This upright carries the left end of a wax tank (25 N on this end when full) and half of a 20 N dispensing arm that reaches forward, inside a dry instrument housing. Measured from the frame's middle (x), the rear panel's inner face (y) and the floor's top (z), it meets floor holes at x 252, y 55 and 122; the tank's surround at z 341.2, with M4 screws at x 248, y 59 and 119; rear-panel screws at x 269.5, z 90.6, 195.6 and 300.6; two hood bosses that end at y 170, at x 256, z 108 and 138, and are screwed from the rear; and three cross rails that end at x 236, with M4 threads at y 14 (z 320 and 332) and at y 34 and 136 (z 195 and 207). Near the floor it must miss the mains inlet (x 221 to 249, z 29 to 59, reaching forward to y 28) and a screw head 9.5 mm wide at x 262, y 142. It is lowered through a deck opening that ends at x 261, with the deck's top at z 66, and above that the housing's wall runs from x 277 at y 0 to x 275.5 at y 170; 2,000 a year.

Five neighbours meet here on five different planes, so one folded sheet does the work: 1.9 mm galvanised steel, laser-cut, with four bends. The web stands at x 236 against the rails' ends, and all flanges turn outward, which leaves the space between the supports free.

Strength is no issue. The arm's half weight, 10 N at roughly 190 mm ahead of the foot, puts about 28 N on floor screws 67 mm apart.

The foot and top flange are 24 mm wide, so the foot ends at x 260 and passes the deck's opening. The wide front and rear flanges start only at z 73, 7 mm above the deck. Clinch nuts in the foot, top and rear flange take M4 screws where no spanner reaches. For the hood, 4.5 mm holes in the front flange line up with 14 mm holes in the rear one, so a screwdriver passes straight through.

CAD program (build123d, mm):

```python
"""Left support. Here z = 0 lies 21.9 mm below the floor's top; x and y are measured as in the brief."""

from build123d import *

CUT = Mode.SUBTRACT
UP = (0, 0, 1)
DOWN = (0, 0, -1)
FORE = (0, 1, 0)
SIDES = (-1, 1)
BOTTOM = 20
WALL = 3
FRAME_T = 1.9
FLOOR = BOTTOM + FRAME_T
SUPPORT_X, SUPPORT_L = 236, 170
SUPPORT_BOLTS = [(252, 55), (252, 122)]
TANK_BOLTS = [(248, -30), (248, 30)]  # from the tank's middle
HOOD_BOLTS = [(256, 130), (256, 160)]  # x, z
RAIL_BOLT_Y = 14
RAIL_BOLT_Z = (12, 24)
TOP_RAIL_Z = 330
CROSS_RAIL_Y = 20
BEAM_Z = 205
RAILS = [(0, TOP_RAIL_Z, 1), (CROSS_RAIL_Y, BEAM_Z, 1), (SUPPORT_L - CROSS_RAIL_Y, BEAM_Z, -1)]  # y, z, the way that the flange points
RAIL_BOLTS = [(y + way * RAIL_BOLT_Y, z + up) for y, z, way in RAILS for up in RAIL_BOLT_Z]
CLINCH = {3: (4.2, 6.3, 1.5), 4: (5.4, 7.9, 2)}  # self-clinching nuts by thread: shank, body, height
M4_CLEAR = 4.5
EDGE_X, EDGE_Z = 269.5, (112.5, 217.5, 322.5)
TANK = dict(size=(456, 128, 84), corner=28, floor=10, t=1.9, flange=(513, 154, 6))  # 4.8 L to the rim
TANK_Y, TANK_Z = 89, 368
SURROUND_Z = TANK_Z - TANK["t"]
SUPPORT_Z = SURROUND_Z - WALL


def outline(corners):
    """A closed outline; a third number rounds that corner."""
    with BuildSketch() as sketch:
        Polygon(*[c[:2] for c in corners], align=None)
        for x, y, *r in corners:
            if r:
                fillet(sketch.vertices().sort_by_distance((x, y, 0))[0], r[0])
    return sketch.sketch


def pad(axis, corners, start, end, mode=Mode.ADD):
    """An outline on the other two axes, extruded along this one."""
    plane, way = {"x": (Plane.YZ, 1), "y": (Plane.XZ, -1), "z": (Plane.XY, 1)}[axis]
    extrude(plane.offset(way * start) * outline(corners), end - start, dir=plane.z_dir * way, mode=mode)


def holes(points, d, depth, way=UP):
    add([Solid.make_cylinder(d / 2, depth, Plane(p, z_dir=way)) for p in points], mode=CUT)


def folded(axis, line, t, start, end):
    """A sheet to the left of a line; the inside radius of its bends is t."""
    line = [Vector(p) for p in line]
    left = [(b - a).normalized().rotate(Axis.Z, 90) for a, b in zip(line, line[1:])]
    near, far = [], []
    for p, a, b in zip(line, [None, *left], [*left, None]):
        q = p + ((a + b) / (1 + a.dot(b)) if a and b else a or b) * t
        radii = ([2 * t], [t])[:: 1 if a.cross(b).Z > 0 else -1] if a and b else ([], [])
        near.append((p.X, p.Y, *radii[0]))
        far.append((q.X, q.Y, *radii[1]))
    pad(axis, near + far[::-1], start, end)


def nut_holes(seats, t=FRAME_T):
    for d, point, way in seats:
        holes([point], CLINCH[d][0], t, -Vector(way))


SUPPORT_NUTS = {s: [(4, (s * x, y, FLOOR + FRAME_T), UP) for x, y in SUPPORT_BOLTS] + [(4, (s * x, TANK_Y + y, SUPPORT_Z - FRAME_T), DOWN) for x, y in TANK_BOLTS]
                + [(4, (s * EDGE_X, FRAME_T, z), FORE) for z in EDGE_Z] for s in SIDES}
s = 1

x, y = SUPPORT_X, SUPPORT_L
with BuildPart() as part:
    folded("z", [(x + 38.5, y), (x, y), (x, 0), (x + 40.4, 0)], FRAME_T, 95, SUPPORT_Z - 16)
    folded("y", [(x + 24, SUPPORT_Z), (x, SUPPORT_Z), (x, FLOOR), (x + 24, FLOOR)], FRAME_T, 39, y - 34)
    pad("x", [(5, 300), (y - 5, 300), (y - 5, SUPPORT_Z - 4.5), (5, SUPPORT_Z - 4.5)], x, x + FRAME_T)
    nut_holes(SUPPORT_NUTS[1])
    holes([(a, 0, z) for a, z in HOOD_BOLTS], M4_CLEAR, y, FORE)
    holes([(a, 0, z) for a, z in HOOD_BOLTS], 14, FRAME_T, FORE)  # for the screwdriver
    holes([(x, b, z) for b, z in RAIL_BOLTS], M4_CLEAR, FRAME_T, (1, 0, 0))

result = part.part if s > 0 else part.part.mirror(Plane.YZ)
```
